- Emergency stop for a carriage that shoots rearward when a hoist loses its load. A pawl on the carriage swings up and must find a tooth anywhere along the travel.
- Heights from the arm's centre line; the steel roof's underside is at 76 mm.
- Carriage travel: 800 mm.
- Pawl: 8 mm thick, its middle 28 mm beside the centre plane. Its hook has a 1.5 mm flat tip that rests at 20 mm and can rise to 27; its catching face leans 32° from upright.
- A sheave turns next to it, its rim within 8 mm of the centre plane.
- Blow: about 12 kN along the travel, an estimate.
- The pawl needs time to rise before it strikes.
- Indoors, greased; 120 a year.

A fast carriage gives the pawl little time, so gaps must be long and tips narrow. I use thirty teeth at 27.5 mm pitch on a bar 849 mm long. Their tips are only 1 mm wide, except on the solid rearmost one. They hang at 22 mm, which clears the resting hook by 2 mm. Each catching face is undercut 36°, so the pull draws the hook in instead of throwing it out.

The material is 450 HB wear plate, 10 mm thick, so it overlaps the 8 mm pawl on both sides. It is laser cut in one piece and needs no heat treatment afterwards. Above the gullets the bar is at least 13.5 mm deep: 12 kN / 135 mm² = 89 MPa of direct stress. Bending is far greater. The undercut also pulls the bar down, with up to 12 kN × tan 36° = 8.7 kN. Midway between two posts, with 122 mm clear between them and the bar held fast at both, that gives 8.7 kN × 122 mm / 8 = 133 N m. The blow strikes up to 13 mm below the bar's middle, which adds 12 kN × 13 mm / 2 = 78 N m. On a section modulus of 10 × 13.5² / 6 = 304 mm³ the two make 694 MPa, so 783 MPa in all, against a yield point of about 1100 MPa. The sharp gullets see more than that locally, so look there for cracks after a catch.

Six posts, each 40 mm wide, reach up to the roof. Only they are welded, with preheat, which keeps the heat away from the teeth. The teeth stay unpainted.

The model, in CadQuery:

```python
"""Catch rack. Starts at the tip of a tooth; y is the height in the arm."""

import math
import cadquery as cq

ARM_H = 160
ARM_T = 4
CEILING = ARM_H / 2 - ARM_T
RACK_T = 10
RACK_TIP_Z, RACK_ROOT_Z, RACK_BACK_Z = 22, 27, 42
RACK_TEETH, RACK_PITCH = 30, 27.5
RACK_RUN_OUT = 24
RACK_RAKE = 36  # the undercut draws the hook in; the teeth are left bare and greased
RACK_TIP = 1  # land
RACK_GULLET_Z, RACK_GULLET_R = 28.5, 0.7  # where face and ramp would meet
RACK_POSTS, RACK_POST_W = 6, 40
RACK_L = RACK_TEETH * RACK_PITCH
RACK_LEAN = math.tan(math.radians(RACK_RAKE))

tooth = [(0, RACK_TIP_Z), ((RACK_TIP_Z - RACK_GULLET_Z) * RACK_LEAN, RACK_GULLET_Z), (RACK_PITCH - RACK_TIP, RACK_TIP_Z)]
teeth = [(x + k * RACK_PITCH, z) for k in range(RACK_TEETH - 1) for x, z in tooth]
rear, last = -RACK_PITCH, RACK_L - RACK_PITCH
front = last + RACK_RUN_OUT
run_out = [(last, RACK_TIP_Z), (last + (RACK_TIP_Z - RACK_ROOT_Z) * RACK_LEAN, RACK_ROOT_Z), (front, RACK_ROOT_Z)]
part = (
    cq.Workplane("XY")
    .polyline([(rear, RACK_TIP_Z), *teeth, *run_out, (front, CEILING), (rear, CEILING)])
    .close()
    .extrude(RACK_T)
    .edges(cq.selectors.BoxSelector((rear - 1, RACK_GULLET_Z - 0.1, 1), (front + 1, RACK_GULLET_Z + 0.1, RACK_T - 1)))
    .fillet(RACK_GULLET_R)
)

pitch = (front - rear - RACK_POST_W) / (RACK_POSTS - 1)
windows = (
    cq.Workplane("XY", origin=((rear + front) / 2, CEILING, 0))
    .rarray(pitch, 1, RACK_POSTS - 1, 1)
    .rect(pitch - RACK_POST_W, 2 * (CEILING - RACK_BACK_Z))
    .extrude(RACK_T)
    .edges("|Z")
    .fillet(10)
)

result = part.cut(windows)
```
